- Function: joins a toy robot's arm to its torso. The arm swings all round, clicking every 15°, and lifts sideways from 0° to 80°.
- Datum: where swing and lift axes cross; mm.
- Torso: two shells close round the swing axis. Hole 11 across, wall from 15.3 to 16.9 inboard beside the hole, with a recess 21.1 across outside it.
- Click plate, inside the torso: hole 5.2, four V noses 0.6 high and 1.3 wide at radius 5.2 to 6.8. It can't turn.
- Its spring, 6.6 outside and 5.4 inside, is 5.8 long as fitted. A 2 x 6 tapping screw with a 7 flange holds it, 27.3 inboard.
- Arm: slot 8.4 wide with a round recess of 18.9, and a 5 mm pin on the lift axis. The slot's outer end lies 6° above level; its inner end is level, 9.35 below the lift axis.
- A rubber ring, bore 5, cord 2, gives 54 mN m of lift friction. It sits at the front on both shoulders.
- Swing torque: 70 mN m.
- 200,000 a year, half for each side.

Two axes cross in this piece, and it also carries the click plate and its spring. It is injection moulded in ABS; a slide forms the bore and the teeth.

A neck of 10.6 mm turns in the torso's hole, between a 20.5 mm disc outside and a 14 mm flange inside, with 0.3 mm of play at the disc and 0.5 mm at the flange. The flange's end has 24 V teeth, one every 15°. From the bore stands a 4.8 mm post, on which click plate and spring ride; the screw goes into its end.

Outside, a round tongue 8 mm thick and 9.2 mm in radius enters the arm. Its underside stops the arm at 0°, and a crest at 10.6 mm radius meets the slot's end at 80°.

The pin's hole has a counterbore of 8.04 mm on both faces, each squeezing a ring by 24% of its cord. Only one is used, but turned round the same hub then fits the other shoulder. Pockets from both faces leave a 1.6 mm web, which keeps the tongue from sinking.

The model, in build123d:

```python
"""Shoulder hub. The same for both arms. The tongue's underside and its crest end the lift."""

from itertools import groupby
from math import cos, radians, sin, tan
from build123d import *

WALL = 1.6
DRAFT = 1.0
PIN_DRAFT = 0.6
PLAY = 0.2
LEAD = 0.3  # the chamfer that leads a peg into its hole
FAR = 40
ACROSS = Plane.XZ
ALONG = Plane.YZ
FRONT = 1
BACK = -1
LIFT_UP = 80
LONG_SCREW = 8
PILOT_D = 1.7
PILOT_DRAFT = 0.8
GATE_FLAT = 0.35
HUB_D, HUB_FACE, HUB_BACK = 20.5, -11.6, -15
TONGUE_R, TONGUE_HALF = 9.2, 4
HUB_NECK, HUB_FLANGE = (10.6, -17.4), (14, -19.3)  # the diameter of each, and where it ends
HUB_BORE, HUB_POST = 7.4, 4.8  # detent and spring ride on the post
SLOT_END, CREST_R = 6, 10.6  # the arm's slot ends this many degrees over the horizontal; the tongue's crest stops it
CLICKS, CLICK_H, CLICK_W, CLICK_R = 24, 0.6, 1.3, 5.2
DETENT_T = 1.6
SPRING = (0.6, 6.6, 3, 10, 5.8)  # wire, outside, active coils, free and fitted length
SPRING_END = HUB_FLANGE[1] - CLICK_H - DETENT_T - SPRING[4]
POST_D, PIVOT_RING, RING_ROOM = 5, (5, 2, 0.24), 2.8  # lift, twist and elbow hold 54 mN m; the arm held out asks 12


def spot(plane, at, depth):
    """The point of a seam's sketch, at a depth along its normal."""
    return plane.from_local_coords((*at, depth))


def fused(first, *others):
    return Compound((first.fuse(*others) if others else first).solids())


def post(plane, at, start, end, d, draft=PIN_DRAFT):
    """A round boss, pin or hole, d across at its start, that widens by its draft toward its end."""
    base = Plane(spot(plane, at, start), x_dir=plane.x_dir, z_dir=plane.z_dir * (1 if end > start else -1))
    base = Plane(base.origin, x_dir=base.x_dir * cos(0.6) + base.y_dir * sin(0.6), z_dir=base.z_dir)
    length = abs(end - start)
    return Solid.make_cone(d / 2, d / 2 + length * tan(radians(draft)), length, base) if draft else Solid.make_cylinder(d / 2, length, base)


def box(u0, u1, v0, v1):
    u0, u1 = sorted((u0, u1))
    return [(u0, v0), (u1, v0), (u1, v1), (u0, v1)]


def polar(r, angle, centre=(0, 0)):
    return centre[0] + r * cos(radians(angle)), centre[1] + r * sin(radians(angle))


def outline(points, r=0):
    """A polygon. Its corners are rounded by one radius, or each by its own."""
    face = Face(Wire.make_polygon(points))
    for radius, run in groupby(zip(points, r if isinstance(r, (list, tuple)) else [r] * len(points)), lambda corner: corner[1]):
        if radius:
            corners = face.vertices()
            face = face.fillet_2d(radius, [min(corners, key=lambda corner: (Vector(corner) - Vector(point)).length) for point, _ in run])
    return face


def prism(plane, shape, start, end, draft=DRAFT):
    """An outline carried from start to end, narrowing by its draft on the way."""
    face = plane.offset(start) * (shape if isinstance(shape, Face) else outline(shape))
    way = plane.z_dir * (end - start)
    face = face if face.normal_at().dot(way) > 0 else -face
    return Solid.extrude_taper(face, way, draft) if draft else Solid.extrude(face, way)


def turned(profile, axis=Axis.Z, at=(0, 0, 0), start=37, fillets=0):
    """A ring or stud from its profile of (radius, place along the axis)."""
    frame = Plane(at, z_dir=axis.direction)
    face = outline([frame.from_local_coords((*polar(r, start), along)) for r, along in profile], fillets)
    return Solid.revolve(face, 360, Axis(at, axis.direction))


def peg(plane, at, tip, root, d, draft=PIN_DRAFT, lead=LEAD):
    """A post that is d across at its chamfered tip."""
    step, r = lead if root > tip else -lead, d / 2
    profile = [(0, tip), (r - lead, tip), (r, tip + step), (r + (abs(root - tip) - lead) * tan(radians(draft)), root), (0, root)]
    return turned(profile, Axis((0, 0, 0), plane.z_dir), spot(plane, at, 0))


def both_ways(plane, shape, depth, draft=DRAFT):
    """An outline drafted to both sides of a seam."""
    return fused(prism(plane, shape, 0, depth, draft), prism(plane, shape, 0, -depth, draft))


def pilot_hole(plane, at, mouth, bottom):
    return post(plane, at, mouth + (0.5 if mouth > bottom else -0.5), bottom, PILOT_D, -PILOT_DRAFT)


def ring_bore(ring):
    """The bore that squeezes a friction ring on its shaft."""
    bore, cord, squeeze = ring
    return bore + 2 * cord * (1 - squeeze)


def clicks(face, way, angles):
    """V teeth that stand on a face square to x."""
    tooth = Solid.extrude(outline([(face - way * 0.2, -CLICK_W / 2, CLICK_R), (face, -CLICK_W / 2, CLICK_R), (face + way * CLICK_H, 0, CLICK_R),
                                   (face, CLICK_W / 2, CLICK_R), (face - way * 0.2, CLICK_W / 2, CLICK_R)]), (0, 0, HUB_FLANGE[0] / 2 - CLICK_R - 0.2))
    return [tooth.rotate(Axis.X, a) for a in angles]


def arc_slot(r, start, end, width):
    with BuildSketch() as shape:
        SlotArc(Edge.make_three_point_arc(polar(r, start), polar(r, (start + end) / 2), polar(r, end)), width)
    return shape.sketch.face()


def pivot_bore(plane, half, sides):
    """An eye turns on its post, and squeezes a friction ring in a counterbore."""
    seats = [post(plane, (0, 0), s * (half - RING_ROOM), s * (half + 1), ring_bore(PIVOT_RING), 0) for s in sides]
    return fused(post(plane, (0, 0), -half - 1, half + 1, POST_D + 2 * PLAY, 0), *seats)


r, (neck, neck_end), (flange, end) = HUB_D / 2, HUB_NECK, HUB_FLANGE
root, crest = HUB_FACE - 0.6, SLOT_END + LIFT_UP + 0.3
with BuildSketch() as tongue:
    Circle(TONGUE_R)
    Rectangle(-root, 2 * TONGUE_R, align=(Align.MAX, Align.CENTER))
with BuildPart() as hub:
    add(turned([(0, end), (flange / 2, end), (flange / 2, neck_end - 0.08), (neck / 2, neck_end), (neck / 2, HUB_BACK), (r, HUB_BACK + 0.2), (r, HUB_FACE - 0.8),
                (r - 0.5, HUB_FACE - 0.35), (0, HUB_FACE)], Axis.X))
    add(both_ways(ACROSS, box(-FAR, FAR, GATE_FLAT - r, FAR), HUB_D), mode=Mode.INTERSECT)
    add(both_ways(ACROSS, tongue.sketch.face(), TONGUE_HALF, 1.5))
    add(both_ways(ACROSS, [polar(TONGUE_R - 1, crest), polar(CREST_R, crest), polar(CREST_R, crest + 20), (HUB_FACE + 2, TONGUE_R - 0.4)], TONGUE_HALF, 1.5))
    add(clicks(end, -1, [360 * (k + 0.5) / CLICKS for k in range(CLICKS)]))
    add([post(ALONG, (0, 0), HUB_FACE - WALL, end - 2, HUB_BORE), pivot_bore(ACROSS, TONGUE_HALF, (FRONT, BACK))], mode=Mode.SUBTRACT)
    add(peg(ALONG, (0, 0), SPRING_END, HUB_FACE - WALL / 2, HUB_POST))
    add(pilot_hole(ALONG, (0, 0), SPRING_END, SPRING_END + LONG_SCREW + 1), mode=Mode.SUBTRACT)
    coring = [*(arc_slot(6.4, start, start + 140, 2.2) for start in (20, 200)),
              *(outline([(HUB_FACE + 0.5, s * 0.8), (HUB_FACE + 0.5, s * (TONGUE_R - 1.2)), (-4, s * (TONGUE_R - 1.2))], 0.6) for s in (1, -1))]
    add([prism(ACROSS, pocket, side * (TONGUE_HALF + 1), side * 0.8) for pocket in coring for side in (FRONT, BACK)], mode=Mode.SUBTRACT)

result = hub.part
```
